Each driven wheel of our robot needs a hub between gearbox shaft and wheel. Measure outward from the shaft's collar.

- Shaft: 14 mm diameter, ending at 28, with an M5 thread 12.5 mm deep in its end. An M5 × 20 screw and a washer 20 mm in diameter and 4 mm thick go there. A 5 × 5 × 20 key lies from 5 to 25 and stands 2 mm out of the shaft.
- Gearbox screw heads: four on a 52 mm circle, 8.5 mm across, reaching out to 6.
- Wheel: a 5 mm web with a 30 mm bore, inner face at 29.5, and four 5.5 mm holes on a 47 mm circle. The wheel's drum leaves 84 mm diameter free.

Peak torque is 20 N m in both directions; the wheel carries up to 510 N. It must not work loose, and the wheel should come off without disturbing the hub. Floors are wet. Four per robot, 400 a year.

The shape is round about one axis, so I turn it from 6061-T6 bar, then drill and tap the flange and broach the keyway. It is anodised against the wet.

The key carries the torque. 20 N m at 7 mm radius is 2,860 N, and over the key's 15 mm of straight side and 2 mm of height that is 95 MPa, which the alloy bears. The keyway runs right through, so a plain broach can cut it.

The body is 30 mm in diameter near the gearbox, to pass inside the screw heads. A 58 × 8 mm flange starts at 21.5, well beyond them, with four M5 threads for the wheel. A 3 mm spigot, 29.95 mm in diameter, centres the wheel's bore.

The hub is 32.5 mm long, 4.5 mm more than the shaft. A screw and washer in the shaft's end therefore press on the hub and clamp it against the collar. The 20 mm washer spans the bore and its keyway, and the wheel still passes over it. This screw and the wheel's four go in with medium thread locker, so that the reversing torque doesn't work them loose.

CAD program (CadQuery, mm):

```python
"""Wheel centre. The hub, z outward: it is drawn against the collar of the gearbox's shaft, and its keyway runs right through."""

import cadquery as cq

WHEEL_X = 187
WEB_T, WHEEL_BORE, WHEEL_PCD, HUB_FLANGE, HUB_FLANGE_T = 5, 30, 47, 58, 8
GEAR_X = 150
GEAR_SHAFT = 14
GEAR_COLLAR = 5
GEAR_KEY_B = 5
GEAR_KEY_WAY = 2.3
HUB_X, HUB_SPIGOT = GEAR_X + GEAR_COLLAR, 3
HUB_SEAT = WHEEL_X - WEB_T / 2 - HUB_X
HUB_L = HUB_SEAT + HUB_SPIGOT


def turned(*points):
    """Revolves an outline of (diameter, height) about z."""
    return (
        cq.Workplane("XZ")
        .polyline([(d / 2, z) for d, z in points])
        .close()
        .revolve(360, (0, 0), (0, 1))
    )


spigot, back = WHEEL_BORE - 0.05, HUB_SEAT - HUB_FLANGE_T
hub = turned(
    (GEAR_SHAFT + 1, 0),
    (WHEEL_BORE - 1, 0),
    (WHEEL_BORE, 0.5),
    (WHEEL_BORE, back),
    (HUB_FLANGE, back),
    (HUB_FLANGE, HUB_SEAT),
    (spigot, HUB_SEAT),
    (spigot, HUB_L - 0.5),
    (spigot - 1, HUB_L),
    (GEAR_SHAFT, HUB_L),
    (GEAR_SHAFT, 0.5),
)

keyway = cq.Workplane("XY").box(
    GEAR_SHAFT / 2 + GEAR_KEY_WAY, GEAR_KEY_B, HUB_L, centered=(False, True, False)
)
holes = (
    cq.Workplane("XY", origin=(0, 0, HUB_SEAT))
    .polarArray(WHEEL_PCD / 2, 45, 360, 4)
    .circle(5 / 2)
    .extrude(-HUB_FLANGE_T)
)

result = hub.cut(keyway).cut(holes)
```
